The moving half of a small knife switch, worked by a child's finger and meant to be seen. It swings flat along the inside of a battery holder's end wall. Datum: the pivot's axis, x toward the fixed contact, y up.

- Pivot: a 4.0 mm shoulder, 1.5 mm long, shared with a spring washer that works at 0.5 mm.
- Fixed contact: a round head of 5.5 mm at x = 15.6, y = 0. The blade comes down from above and stops on it.
- Spring jaw: its nose presses the blade's flat face with 0.7 N at x = 8.8, y = 2.1 when shut.
- The end wall's top is at y = 5.65. The finger must catch the blade above it.
- Open, it swings over and rests on a side wall, whose edge is at x = −8.6, y = −1.35.
- Current 0.25 A, just under 1 A at stall; 3 V.
- 50,000 a year.

Shoulder and washer leave exactly 1 mm, so the blade is stamped from 1 mm brass. That is stiff enough to slide under the jaw and conducts well. Tumbling rounds the edge that enters the jaw.

The eye is 8 mm across with a 4.2 mm bore, 0.2 mm free on the shoulder. From it a 4 mm wide blade runs to a tip 21 mm out, stepped 3.5 mm to one side. Shut, its edge lies on the contact's head with the blade at 32°, and it passes fully under the jaw's nose.

The step also helps the finger. It puts the middle of the paddle 6.8 mm above the pivot, clear of the wall's top at 5.65. A straight blade would stop lower, with its paddle about level with the wall.

The paddle is 5 × 5.6 mm with 1.5 mm corners, wider than the blade so that a finger finds it.

The model, in build123d:

```python
"""Switch blade. A cranked knife with an eye at one end and a finger paddle at the other."""

from math import radians, tan
from build123d import *

SHOULDER_D = 4
BLADE_T = 1
BLADE_W = 4
BLADE_LEN = 21
BLADE_CRANK, BLADE_KNEE = 3.5, 25  # how far the blade steps aside from its pivot, and at what angle
BLADE_EYE_D, BLADE_PLAY, BLADE_FILLET = 8, 0.2, 1
PADDLE_L, PADDLE_W, PADDLE_R = 5, 5.6, 1.5


def slope(angle):
    return tan(radians(angle))


paddle_x, back, edge = BLADE_LEN - PADDLE_L / 2, BLADE_W / 2 - BLADE_CRANK, -BLADE_W / 2 - BLADE_CRANK
heel = Vector(0, -BLADE_EYE_D / 2).rotate(Axis.Z, -BLADE_KNEE)
knee = (heel.X + (heel.Y - edge) / slope(BLADE_KNEE), edge)
with BuildPart() as blade:
    with BuildSketch() as outline:
        Polygon((0, back), (heel.X, heel.Y), knee, (paddle_x, edge), (paddle_x, back), align=None)
        Circle(BLADE_EYE_D / 2)
        with Locations((paddle_x, -BLADE_CRANK)):
            RectangleRounded(PADDLE_L, PADDLE_W, PADDLE_R)
        fillet([v for v in outline.vertices() if min(abs(v.Y - back), abs(v.Y - edge)) < 1e-6], BLADE_FILLET)
        Circle((SHOULDER_D + BLADE_PLAY) / 2, mode=Mode.SUBTRACT)
    extrude(amount=BLADE_T)

result = blade.part
```
